We need the lower half of a 180 g toy quadcopter's body, 100,000 a year. Motors and electronics inside need air. Millimetres; depths from the seam, x and y from the centre, nose at -y; u runs out along four diagonal arms, v across.

- Upper half: waist 75, pods of radius 18.5 at u 116, screw at u 44.
- Drive plates: 1.2 thick, top at the seam, screws at u 96, v ±8.8; two forked stays, 3 wide with slots of 1.1, reach 17.1 from the pod's axis at ±65 degrees to the arm.
- Lamp lenses: 22 x 6.4, u 85.5, flange at depth 9.3.
- Leads: two of 0.8 and two of 0.6 along each arm.
- Skid plugs: 16 x 8, 6.5 high, u 62.5, screw u 57.6, shoulder 25. Each leg brings 2.7 N sideways, 69 lower.
- Camera: face at 25, pins of 2 at (±7, -11), screws at (±8, -3) and (±12.6, -23.3), lead at y -21.5.
- Battery: 33.4 wide, depth 7.8 to 20.5, nose at y -17, leaves at the tail; a keel under it at x 12.5 reaches 21.7.
- Board carrier: screws at (±21, ±17), underside at 7.5; collars bored 3.9 reach 1.5 lower at (21, 17) and (-21, -17).
- Switch knob: x 22.3, 4.6 x 2.2, travel 2; its 1 mm fin ends at 19.8.

Nearly every neighbour arrives from above or below, so I mould the shell in ABS, parted at the seam, with all posts, wells and ribs along the draw. The wall is 0.9 mm, because the craft has to lift it.

A skid leg brings 2.7 x 69 = 186 N mm. Its recess is 6.7 mm deep, so the plug's 6.5 mm carries this as about 29 N at its top edge and, with the 2.7 N itself, 31 N at the shoulder, and the screw boss only retains it.

The battery slides on two runners at depth 20.5, between side rails and against end stops. The tail is open, and 30 degree ramps on the runners lead the battery in. Four posts take the board carrier. Two forks with 1.6 mm slots guide the knob's fin.

Screws enter from below through 3.6 mm wells, so the upper half shows none of them. Small tabs stand 1.5 mm past the seam to locate that half. Each arm has eight vent slots, 2.2 mm wide. The camera gets a flat seat at depth 25.

CAD program (build123d, mm):

```python
"""Lower shell."""

import functools
import math
from collections import namedtuple
from build123d import *

ROTOR_U = 116
ARMS = {"front left": -45, "rear left": 45, "rear right": 135, "front right": 225}
WALL = 0.9
DRAFT = 0.6
PLAY = 0.2  # between mouldings
BOARD_SCREW = 10
PILOT_D, CLEAR_D, WELL_D, BOSS_D, SEAT_T = 1.35, 2, 3.6, 3.5, 1.2
TUBE_D = WELL_D + 2 * WALL
POD_R, WAIST = 18.5, 26.5
OUTLINE = [(WAIST, WAIST, 0), (36, 20, 10), (48, 16.5, 34), (61, 14.3, 55), (73, 12.9, 71), (85, 12.3, 85), (96, 13.9, 97), (106, 17, 107), (ROTOR_U, POD_R, ROTOR_U)]
CROWN = [(0, 24, 0.8, 0.45), (20, 23, 0.7, 0.45), (40, 19.5, 0.58, 0.48), (60, 15.2, 0.55, 0.55), (80, 10.8, 0.6, 0.55), (96, 9.5, 0.68, 0.58), (ROTOR_U, 10.3, 0.85, 0.62)]
BELLY = [(0, -24.6, 0.9, 0.65), (20, -24, 0.86, 0.58), (40, -21.5, 0.73, 0.45), (60, -15.8, 0.62, 0.5), (80, -11.8, 0.62, 0.55), (96, -11.2, 0.7, 0.6), (ROTOR_U, -12.3, 0.9, 0.66)]
SEAM_LEAN = 0.06  # draft at the seam
RIB_POINTS = 12
CARRIER_T = 1.2
EARS = [(96, 8.8), (96, -8.8)]
STAY_ANGLES = (65, -65)
STAY_W = 3
FORK_R = 15.6
ROOT_SCREW_U = 44
SEAT_Z = -25  # the faces that take skids and camera
VENT_U, VENT_PITCH, VENTS, VENT_W, VENT_V, VENT_SPLAY, VENT_Z = 72.4, 3.6, 4, 2.2, 10.9, 0.45, -1.6
SOCKET_U, SOCKET_L, SOCKET_W, SOCKET_DRAFT, FLANGE_T = 62.5, 18, 10, 3, 1.2
SKID_SCREW_U, SOCKET_DEEP = 57.6, 6.7
LENS_U = 85.5
LENS_L = 22
LENS_W = 6.4
LENS_FLANGE_Z = -9.3
CHIN_W, CHIN_Y0, CHIN_Y1, CHIN_Z = 24, -26, 3, -15
CAMERA_EAR_X = 12.6
CAMERA_EAR_Y = -23.3
CHIN_LUG_D = 4.4
CAMERA_TAIL_SCREWS = [(8, -3), (-8, -3)]
CAMERA_SCREWS = [*CAMERA_TAIL_SCREWS, (CAMERA_EAR_X, CAMERA_EAR_Y), (-CAMERA_EAR_X, CAMERA_EAR_Y)]
CAMERA_PINS = [(7, -11), (-7, -11)]
DOWEL_D = 2
LEAD_HOLE_Y, LEAD_HOLE_L, LEAD_HOLE_W = -21.5, 10.5, 5.2  # passes the camera's plug
CLIP_U, CLIP_W, CLIP_Z, CLIP_GAP, CLIP_FLOOR = 72.4, 5.4, -1, 1.8, -4.2  # holds the leads clear of the screws
TAB_PLACES, TAB_H = (1.5, 4.7), 1.5  # along the outline's rows
CELL_T = 8
TAPE_T = 0.2
CELL_HEADROOM = 1.8
LATCH_T = 1.7
LATCH_BITE = 0.9
RAMP_ANGLE = 30
PACK_W = 33.4
PACK_Y0 = -17
PACK_Z0 = -20.5
TRAY_T = 1
PACK_H = TRAY_T + TAPE_T + CELL_T + CELL_HEADROOM + LATCH_T
PACK_Z1 = PACK_Z0 + PACK_H
ROOF_T = 1
BAY_GAP, SILL_Y, SCOOP_Y, SCOOP_W, RUNNER_RAMP_Y, RAIL_Z = 0.3, 22, 16.5, 27, 18.5, -18
RAIL_X = PACK_W / 2 + BAY_GAP
ROOF_Z = PACK_Z1 + BAY_GAP
RAMP = math.tan(math.radians(RAMP_ANGLE))
Series = namedtuple("Series", "pitch ends width height floor offset pin post hole top")
PH = Series(pitch=2, ends=3.9, width=4.5, height=6, floor=1.5, offset=-0.55, pin=0.5, post=3.4, hole=0.75, top=8)  # JST PH
BOARD_SCREWS = [(x, y) for x in (21, -21) for y in (17, -17)]
DOWEL_PLAY = 0.1
POST_D = 3.8
BOARD_TOP = ROOF_Z + ROOF_T + 1 + PH.post
SWITCH_X = 22.3
KNOB_L = 4.6
KNOB_W = 2.2
KNOB_OVERRUN = 0.6
FIN_T = 1
FIN_LAND_Z = -20
FIN_FORK_Y = 9.8
FIN_FORK_L = 5
FIN_FORK_H = 4
SLIDE_SWITCH_TRAVEL = 2  # travel from one position to the next


def level(z):
    return Plane.XY.offset(z)


def peg(d, root, tip, mode=Mode.ADD, draft=DRAFT):
    """A boss, pin or cored hole along z at each location: d across at its tip, wider toward its root."""
    length = abs(tip - root)
    radii = (d / 2 + length * math.tan(math.radians(draft)), d / 2)
    with Locations(Location((0, 0, (root + tip) / 2), (0, 0, 25))):
        if draft:
            Cone(*(radii if root < tip else radii[::-1]), length, mode=mode)
        else:
            Cylinder(d / 2, length, mode=mode)


def rib(length, width, root, tip, mode=Mode.ADD, draft=DRAFT):
    """A rib or slot along z at each location: length by width at its tip, wider toward its root."""
    grow = 2 * abs(tip - root) * math.tan(math.radians(draft))
    ends = [Wire.make_rect(length + more, width + more, level(z)) for z, more in ((root, grow), (tip, 0))]
    add(Solid.make_loft(ends, ruled=True), mode=mode)


SEAM_LINE = Edge.make_spline(OUTLINE, [(8, -8, 0.5), (10, 0, 9)], parameters=list(range(len(OUTLINE))), scale=False).geom_adaptor()


def between(rows, x):
    """The columns of a table at x, on a smooth curve that runs level at both ends."""
    if x >= rows[-1][0]:
        return rows[-1][1:]
    k = max(i for i, row in enumerate(rows) if row[0] <= x)
    a, b = rows[k], rows[k + 1]
    step = b[0] - a[0]
    t = (x - a[0]) / step

    def slope(i, c):
        return 0 if i in (0, len(rows) - 1) else step * (rows[i + 1][c] - rows[i - 1][c]) / (rows[i + 1][0] - rows[i - 1][0])

    return [(1 - t) ** 2 * ((1 + 2 * t) * a[c] + t * slope(k, c)) + t * t * ((3 - 2 * t) * b[c] + (t - 1) * slope(k + 1, c)) for c in range(1, len(a))]


def skin_point(rows, s, t):
    """On the section at row s of the outline: t runs from the ridge (0) to the seam (1)."""
    u, v, ridge = Vector(SEAM_LINE.Value(s))
    _, wide, tall = between(rows, ridge)
    out = 3 * (1 - t) ** 2 * t * wide + 3 * (1 - t) * t * t * (1 - SEAM_LEAN * tall) + t**3
    high = (1 - t) ** 3 + 3 * (1 - t) ** 2 * t + 3 * (1 - t) * t * t * tall
    x, y = ridge + out * (u - ridge), out * v
    return Vector(x, y, high * between(rows, math.hypot(x, y))[0])


def skin_section(side, s, depth):
    """One section of the upper (1) or lower (-1) skin, set in by depth."""
    rows, last, step, points = CROWN if side > 0 else BELLY, len(OUTLINE) - 1, 0.001, []
    for k in range(RIB_POINTS + 1):
        t = k / RIB_POINTS
        down = skin_point(rows, s, min(t + step, 1)) - skin_point(rows, s, max(t - step, 0))
        along = skin_point(rows, min(s + step, last), t) - skin_point(rows, max(s - step, 0), t)
        x, y, z = skin_point(rows, s, t) + down.cross(along).normalized() * side * depth
        if s == 0:
            x = y = (x + y) / 2 * (k > 0)
        points.append((ROTOR_U if s == last else x, y * (k > 0), z * (k < RIB_POINTS)))
    return Edge.make_spline(points, parameters=list(range(RIB_POINTS + 1)))


@functools.cache
def skin(side, depth=0):
    """One arm's quarter of the body above (1) or below (-1) the seam: a lofted flank, its mirror image and the revolved end of the pod."""
    sections = [skin_section(side, k / 3, depth) for k in range(3 * len(OUTLINE) - 2)]
    flank = Shell.make_loft([Wire([section]) for section in sections]).face()
    pod = Face.revolve(sections[-1], 180, Axis((ROTOR_U, 0, 0), (0, 0, -1)))
    waist = Wire.make_polygon([sections[0] @ 1, (0, 0, 0), sections[0] @ 0], close=False)
    mitre = Face(Wire([sections[0], *waist.edges()]))
    faces = [flank, flank.mirror(Plane.XZ), pod, mitre, mitre.mirror(Plane.XZ)]
    seam = Wire([edge for face in faces for edge in face.edges() if edge.length > 1 and abs((edge @ 0.5).Z) < 0.001])
    return Solid(Shell([*faces, Face(seam)])).fix()


def four_arms(quarter):
    """The quarter on all four arms, sewn together along the mitres."""
    faces = [face for face in quarter.faces() if not all(abs(p.X - abs(p.Y)) < 0.001 for p in face.vertices())]
    return Solid(Shell([face.rotate(Axis.Z, angle) for angle in ARMS.values() for face in faces]))


def seam_place(s, inset):
    """On the seam at row s, set in by inset, with x pointing out through the wall."""
    u, v, _ = Vector(SEAM_LINE.Value(s))
    du, dv, _ = Vector(SEAM_LINE.DN(s, 1))
    return Pos(u, v) * Rot(0, 0, math.degrees(math.atan2(du, -dv))) * Pos(-inset, 0)


def skid_socket(inset):
    root = -9
    grow = (root - SEAT_Z) * math.tan(math.radians(SOCKET_DRAFT)) - inset
    with BuildPart() as socket:
        with BuildSketch(level(root)):
            with Locations((SOCKET_U, 0)):
                SlotOverall(SOCKET_L + 2 * grow, SOCKET_W + 2 * grow)
        extrude(amount=SEAT_Z - root + (SOCKET_DEEP + inset if inset else 0), taper=SOCKET_DRAFT)
    return socket.part


def chin(inset):
    """The flat seat for the camera."""
    with BuildPart() as seat:
        with BuildSketch(level(CHIN_Z)):
            with Locations((0, (CHIN_Y0 + CHIN_Y1) / 2)):
                RectangleRounded(CHIN_W + 2 - 2 * inset, CHIN_Y1 - CHIN_Y0 + 2 - 2 * inset, 6 - inset)
        extrude(amount=SEAT_Z - CHIN_Z + inset, taper=6)
        if not inset:  # lugs for the front screws
            with BuildSketch(level(SEAT_Z)):
                with Locations((0, CAMERA_EAR_Y)):
                    SlotCenterToCenter(2 * CAMERA_EAR_X, CHIN_LUG_D)
            extrude(amount=CHIN_Z - SEAT_Z - 1, taper=-2)
    return seat.part


def vent():
    with BuildPart() as slot:
        with BuildSketch(Plane.XZ.offset(-VENT_W / 2)) as arch:
            with BuildLine():
                shoulder = VENT_Z - VENT_W / 2
                Polyline((VENT_W / 2, shoulder), (VENT_W / 2 + 0.1, -12), (-VENT_W / 2 - 0.1, -12), (-VENT_W / 2, shoulder))
                ThreePointArc((-VENT_W / 2, shoulder), (0, VENT_Z), (VENT_W / 2, shoulder))
            make_face()
        extrude(amount=-4)
        revolve(arch.sketch.split(Plane.YZ), Axis((0, VENT_W / 2, 0), (0, 0, -1)), 180)
    return slot.part


def skid_recess():
    """Takes the plug of a skid's leg. A boss reaches down into the plug for its screw."""
    with BuildPart() as recess:
        with BuildSketch(level(SEAT_Z)):
            with Locations((SOCKET_U, 0)):
                SlotOverall(SOCKET_L - 2 * WALL, SOCKET_W - 2 * WALL)
        extrude(amount=SOCKET_DEEP, taper=DRAFT)
        with Locations((SKID_SCREW_U, 0)):
            peg(BOSS_D, SEAT_Z + SOCKET_DEEP, SEAT_Z + FLANGE_T, Mode.SUBTRACT)
            peg(PILOT_D - 0.05, SEAT_Z + FLANGE_T, SEAT_Z + SOCKET_DEEP + WALL, draft=0.5)
    return recess.part


@functools.cache
def arm_openings():
    """All that is open to the outside on one arm of the lower shell."""
    with BuildPart() as arm:
        with Locations(*[Location((VENT_U - k * VENT_PITCH, side * (VENT_V + k * VENT_SPLAY)), (0, 0, 90 - 90 * side)) for k in range(VENTS) for side in (1, -1)]):
            add(vent())
        for places, seat in ((EARS, -CARRIER_T), ([(ROOT_SCREW_U, 0)], 0)):
            with Locations(*places):
                peg(WELL_D, SEAT_Z, seat - SEAT_T)
                peg(CLEAR_D, seat - SEAT_T, seat, draft=0)
        add(skid_recess())
        with BuildSketch(level(LENS_FLANGE_Z)):
            with Locations((LENS_U, 0)):
                Ellipse(LENS_L / 2 + PLAY / 2, LENS_W / 2 + PLAY / 2)
        extrude(amount=-4)
    return arm.part


@functools.cache
def belly_openings():
    """The battery's mouth, and the holes for the camera and the switch."""
    with BuildPart() as belly:
        with Locations((0, SILL_Y + 12)):
            rib(2 * RAIL_X, 24, SEAT_Z - 1, ROOF_Z + LATCH_BITE + 2 * PLAY)
        with Locations((0, SILL_Y)):  # the sill is cut back between the runners, so that they meet the battery first
            rib(SCOOP_W, 2 * (SILL_Y - SCOOP_Y), SEAT_Z - 1, PACK_Z0)
        with Locations((0, LEAD_HOLE_Y)):
            rib(LEAD_HOLE_L, LEAD_HOLE_W, SEAT_Z - 1, SEAT_Z + WALL)
        with Locations(*CAMERA_SCREWS):
            peg(PILOT_D, SEAT_Z, PACK_Z0 - PLAY, draft=0)
        with Locations(*CAMERA_PINS):
            peg(DOWEL_D + DOWEL_PLAY, SEAT_Z, SEAT_Z + WALL, draft=0)
        with Locations((SWITCH_X, 0)):
            rib(KNOB_W + 0.8, KNOB_L + SLIDE_SWITCH_TRAVEL + 2 * KNOB_OVERRUN, SEAT_Z, -15)
    return belly.part


def tab_places(inset):
    places = [seam_place(s, inset) for s in TAB_PLACES]
    mirrored = [Location((p.position.X, -p.position.Y, 0), (0, 0, -p.orientation.Z)) for p in places]
    stays = [Pos(ROTOR_U, 0) * Rot(0, 0, angle) * Pos(POD_R - inset, 0) for angle in STAY_ANGLES]
    return [*places, *mirrored, *stays]


@functools.cache
def lower_outside():
    with BuildPart() as quarter:
        add([skin(-1), skid_socket(0)])
        add(arm_openings(), mode=Mode.SUBTRACT)
    with BuildPart() as outside:
        add([four_arms(quarter.part), chin(0)])
        add(belly_openings(), mode=Mode.SUBTRACT)
    return outside.part


@functools.cache
def lower_room():
    """The hollow of the lower shell, with its tubes, rails and ribs left standing."""
    with BuildPart() as arm:
        with Locations(*EARS):
            peg(TUBE_D, -12, -CARRIER_T)
        with Locations((ROOT_SCREW_U, 0)):
            peg(TUBE_D, SEAT_Z, 0)
        with Locations(*[Pos(ROTOR_U, 0) * Rot(0, 0, angle) * Pos(FORK_R + 1.6, 0) for angle in STAY_ANGLES]):  # ledges for the drive plate's stays
            rib(3.6, STAY_W / 2, -10, -CARRIER_T)
        with Locations(*tab_places(WALL + 0.4)):
            rib(2.2, WALL, -14, 0)
        with Locations((CLIP_U, 0)):
            rib(WALL, CLIP_W, -14, CLIP_Z)
            rib(2 * WALL, CLIP_GAP, CLIP_Z, CLIP_FLOOR, Mode.SUBTRACT)
        with BuildSketch(level(LENS_FLANGE_Z)):  # flat rim for the lens
            with Locations((LENS_U, 0)):
                Ellipse(LENS_L / 2 + 1.1, LENS_W / 2 + 1.1)
        extrude(amount=-4)
    with BuildPart() as quarter:
        add([skin(-1, WALL), skid_socket(WALL)])
        add(arm.part, mode=Mode.SUBTRACT)
    with BuildPart() as bay:
        sill = SILL_Y - 0.3
        with Locations(*[(side * (RAIL_X - 2.2), (PACK_Y0 - 0.5 + sill) / 2) for side in (1, -1)]):  # runners
            rib(WALL, sill - PACK_Y0 + 0.5, SEAT_Z, PACK_Z0)
        with BuildSketch(Plane.YZ):  # their ramps
            Polygon((RUNNER_RAMP_Y, PACK_Z0), (SILL_Y, PACK_Z0 - RAMP * (SILL_Y - RUNNER_RAMP_Y)), (SILL_Y, PACK_Z0), align=None)
        extrude(amount=RAIL_X, both=True, mode=Mode.SUBTRACT)
        for side in (1, -1):
            with Locations((side * (RAIL_X + WALL / 2 + 0.15), (PACK_Y0 - 0.5 + sill) / 2)):  # side rails
                rib(WALL, sill - PACK_Y0 + 0.5, SEAT_Z, RAIL_Z)
            with Locations((side * (RAIL_X - 0.6), PACK_Y0 - WALL / 2 - 0.15)):  # end stops
                rib(5.5, WALL, SEAT_Z, RAIL_Z + 2)
        with Locations(*BOARD_SCREWS):
            peg(POST_D, SEAT_Z, ROOF_Z)
            peg(PILOT_D - 0.05, ROOF_Z, BOARD_TOP - BOARD_SCREW - 3, Mode.SUBTRACT, 0.5)
        with Locations(*CAMERA_TAIL_SCREWS):
            peg(BOSS_D, SEAT_Z, PACK_Z0 - PLAY)
        with Locations((SWITCH_X, FIN_FORK_Y), (SWITCH_X, -FIN_FORK_Y)):  # forks in which the knob slides
            fork_top = FIN_LAND_Z + FIN_FORK_H
            rib(FIN_T + 0.6 + 2 * WALL + 0.2, FIN_FORK_L, SEAT_Z, fork_top)
            rib(FIN_T + 0.6, FIN_FORK_L + 0.4, fork_top, FIN_LAND_Z, Mode.SUBTRACT)
            rib(FIN_T + 0.6, FIN_FORK_L + 0.4, fork_top, fork_top - 0.8, Mode.SUBTRACT, 30)
    with BuildPart() as room:
        add([four_arms(quarter.part), chin(WALL)])
        add(bay.part, mode=Mode.SUBTRACT)
    return room.part


@functools.cache
def lower_proud():
    """Tabs that stand past the seam and locate the upper shell."""
    with BuildPart() as tabs:
        with Locations(*[Rot(0, 0, angle) * place for angle in ARMS.values() for place in tab_places(WALL + 0.85)]):
            rib(1.1, WALL - 0.1, 0, TAB_H)
    return tabs.part


with BuildPart() as shell:
    add(lower_outside())
    add(lower_room(), mode=Mode.SUBTRACT)
    add(lower_proud())

result = shell.part
```
